- Closes the battery bay at the rear of a quadcopter's belly; opened by a fingertip at every change of pack.
- Datum: body centre line on the floor; x sideways, y rearward, z up.
- Doorway corners, (x, z): (±13.5, 49), (±13.3, 63.8), (±7, 68.5). The outer face runs from y 29 at z 51 to y 33.2 at z 75; the wall above the doorway is 1 mm thick.
- Two feet inside the upper corners stop the door 1.3 mm under that face.
- Hinge pins: 2 mm, on y 27, z 52.2, free from x ±10.1 to ±13.3. The door must snap on.
- Open stop: a face at y 24.6, below z 51, within x ±6; opening 160°.
- Pack: 15 g, 25 mm wide, z 54.4 to 63.4, rear face at y 19. It may press back with 2 N in a bump. Its plug lies on top, within x ±3, to y 23.5, and its lead loops back to y 28.5.
- Ahead of the latch: the main board, from z 68.2 up, ends at y 20. Its battery lead bends down over that edge, out to y 21.7 between x 5 and 8.4, and lies on the pack; the latch must stay behind it.
- 300,000 a year.

The door has to resist the pack yet open with a finger, so the hinge and latch matter more than the 1.2 mm ABS plate. The plate follows the belly's slope with 0.2 mm of gap at its sides and top.

Each knuckle has a 2.2 mm bore with a 1.8 mm mouth, which snaps over the 2 mm pin. The mouth faces down when the door is shut. The pack pushes backward, so it can't press the door off; the user snaps it on while it stands open. Ribs above the knuckles reach to 0.4 mm behind the pack and keep it forward.

A plain latch arm would be short and stiff here. I fold it into a hairpin, which gives about 16 mm of bending length in 8 mm of depth. There are two, 7.2 mm apart, so the battery's plug and lead lie between them. A 0.8 mm barb catches above the doorway, and a shared tab stands out about 6 mm for the fingertip.

A lug on the outside meets the belly's stop at 160°. The mould parts in the plate, with two slides for the knuckles.

CAD program (FreeCAD, mm):

```python
"""Battery door."""

import math
import FreeCAD as App
import Part
from FreeCAD import Vector

SEAM = 77
BELLY_Z = 51
BELLY_TOP = 75
BELLY_LOW, BELLY_HIGH = (18.5, -26.5, 29), (25, -33.6, 33.2)  # half width, front, rear
BELLY_LEAN = (BELLY_HIGH[2] - BELLY_LOW[2]) / (BELLY_TOP - BELLY_Z)
CELL, CELL_Y, CELL_Z = (25, 42, 9), -2, 54.4
BAY_HALF = 12.75
BAY_REAR = 24.7
DOORWAY = [(13.5, 49), (13.3, 63.8), (7, 68.5)]
DOOR_T = 1.2
DOOR_GAP = 0.2
DOOR_SWING = 160
HINGE_Y, HINGE_Z, HINGE_D, HINGE_X, KNUCKLE_R, KNUCKLE_W, KNUCKLE_MOUTH, KNUCKLE_LIP = 27, 52.2, 2, 11.7, 2.3, 3, 1.8, 1.5
LATCH_X, LATCH_Y, LATCH_TOP, LATCH_T, LATCH_GAP, LATCH_TAB_Y = (3.6, 6.5), 22, 68.25, 1.8, 1.6, 38
BARB, BARB_Y, LATCH_Z = 0.8, 31, LATCH_TOP - 2 * LATCH_T - LATCH_GAP
PLINTH_Z = 45.5


def polygon(points):
    """A closed wire through these points."""
    return Part.makePolygon(points + points[:1])


def profile(points, half):
    """A solid with this (y, z) outline, reaching half to either side of the middle."""
    return Part.Face(polygon([Vector(-half, y, z) for y, z in points])).extrude(Vector(2 * half, 0, 0))


def both_sides(shape):
    return [shape, shape.mirror(Vector(0, 0, 0), Vector(1, 0, 0))]


def rear_wall(z, depth=0):
    """(y, z) of a point depth inside the belly's rear face."""
    return BELLY_LOW[2] + (z - BELLY_Z) * BELLY_LEAN - depth, z


def door_blank(gap):
    """The doorway's outline, less a gap, from the bay's mouth to the outside."""
    outline = DOORWAY + [(-x, z) for x, z in DOORWAY[::-1]]
    face = Part.Face(polygon([Vector(x, BAY_REAR, z) for x, z in outline]))
    if gap:
        face = face.makeOffset2D(-gap)
    return face.extrude(Vector(0, BELLY_HIGH[2] + 1 - BAY_REAR, 0))


def knuckles():
    """The door's knuckles, flat below and square towards the door."""
    centre = Vector(HINGE_X - KNUCKLE_W / 2, HINGE_Y, HINGE_Z)
    r, low = KNUCKLE_R, -KNUCKLE_LIP
    half = math.sqrt(r**2 - low**2)
    bend = r * math.sqrt(0.5)

    def at(y, z):
        return centre + Vector(0, y, z)

    # a point halfway along the short arc between the hinge's height and the flat
    angle = math.asin(low / r) / 2
    wire = Part.Wire([
        Part.makeLine(at(0, r), at(r, r)),
        Part.makeLine(at(r, r), at(r, 0)),
        Part.Arc(at(r, 0), at(r * math.cos(angle), r * math.sin(angle)), at(half, low)).toShape(),
        Part.makeLine(at(half, low), at(-half, low)),
        Part.Arc(at(-half, low), at(-bend, bend), at(0, r)).toShape(),
    ])
    return both_sides(Part.Face(wire).extrude(Vector(KNUCKLE_W, 0, 0)))


def knuckle_bores():
    """The bores for the shell's pins. Their mouths face down: shut, the door can't drop off them; it snaps on when it stands open."""
    centre = Vector(HINGE_X - KNUCKLE_W / 2 - 0.6, HINGE_Y, HINGE_Z)
    r = HINGE_D / 2 + 0.1
    mouth = [(KNUCKLE_MOUTH / 2, -math.sqrt(r**2 - (KNUCKLE_MOUTH / 2)**2)), (KNUCKLE_MOUTH / 2, -1), (HINGE_D / 2 + 0.15, -KNUCKLE_LIP), (HINGE_D / 2 + 0.15, -KNUCKLE_R)]
    points = [centre + Vector(0, y, z) for y, z in mouth + [(-y, z) for y, z in mouth[::-1]]]
    arc = Part.Arc(points[-1], centre + Vector(0, 0, r), points[0]).toShape()
    wire = Part.Wire(Part.makePolygon(points).Edges + [arc])
    return both_sides(Part.Face(wire).extrude(Vector(KNUCKLE_W + 1, 0, 0)))


def latch_plan():
    """The latch from above: two hairpins, between which the battery's lead passes, and one tab."""
    inner, outer = LATCH_X
    side = [(inner, BARB_Y), (inner + 0.1, LATCH_Y), (outer - 0.1, LATCH_Y), (outer, BARB_Y), (outer - 1.5, LATCH_TAB_Y)]
    return Part.Face(polygon([Vector(x, y, 0) for x, y in side + [(-x, y) for x, y in side[::-1]]]))


heel, top, upper, outer = HINGE_Z - HINGE_D / 2, DOORWAY[-1][1], LATCH_TOP - LATCH_T, LATCH_X[1]

# the latch: its tab is pressed down
root, barb = rear_wall(LATCH_Z, 0.3)[0], top + BARB
latch = profile([(root, LATCH_Z), (root, LATCH_Z + LATCH_T), (LATCH_Y + LATCH_T, LATCH_Z + LATCH_T + 0.1), (LATCH_Y + LATCH_T, upper - 0.3), (BARB_Y - 2.8, upper - 0.08), (BARB_Y + 1, upper),
                 (LATCH_TAB_Y, LATCH_TOP - DOOR_T), (LATCH_TAB_Y, LATCH_TOP - 0.1), (BARB_Y, LATCH_TOP), (BARB_Y, barb), (BARB_Y - 0.4, barb), (BARB_Y - 2.8, LATCH_TOP - 0.04),
                 (LATCH_Y, LATCH_TOP - 0.4), (LATCH_Y, LATCH_Z + 0.1)], outer + 1)
latch = latch.common(latch_plan().extrude(Vector(0, 0, SEAM)))

door = profile([rear_wall(heel, DOOR_T), rear_wall(heel, 0.3), rear_wall(heel + 0.5), rear_wall(top), rear_wall(top, DOOR_T)], BAY_HALF + 1)
door = door.common(door_blank(DOOR_GAP))
door = door.multiFuse(knuckles()).removeSplitter()
for bore in knuckle_bores():
    door = door.cut(bore)

# ribs over the knuckles that keep the cell forward
ribs = []
for side in (1, -1):
    ends = []
    for y, thick, low, high in ((rear_wall(CELL_Z + 1.2, 0.1)[0], DOOR_T + 0.1, 1.2, 6), (CELL_Y + CELL[1] / 2 + 0.4, DOOR_T - 0.1, 1.4, 4)):
        left, right = side * HINGE_X - thick / 2, side * HINGE_X + thick / 2
        ends.append(polygon([Vector(left, y, CELL_Z + low), Vector(right, y, CELL_Z + low), Vector(right, y, CELL_Z + high), Vector(left, y, CELL_Z + high)]))
    ribs.append(Part.makeLoft(ends, True, True))

# the lug that meets the shell's stop
swing = App.Rotation(Vector(1, 0, 0), DOOR_SWING)
stop = [swing.multVec(Vector(0, BAY_REAR - 0.06 - HINGE_Y, PLINTH_Z + z - HINGE_Z)) + Vector(0, HINGE_Y, HINGE_Z) for z in (1.6, 3)]
lug = profile([rear_wall(stop[1].z - 0.4, 0.3), (stop[1].y, stop[1].z), (stop[0].y, stop[0].z), rear_wall(stop[0].z + 0.4, 0.3)], 4)
door = door.multiFuse(ribs + [lug]).removeSplitter()

width, floor = 2 * outer + 0.8, LATCH_Z + LATCH_T
door = door.cut(Part.makeBox(width, LATCH_TAB_Y - LATCH_Y, top + 1 - floor, Vector(-width / 2, LATCH_Y, floor)))
door = door.fuse(latch).removeSplitter()

result = door
Part.show(result)
```
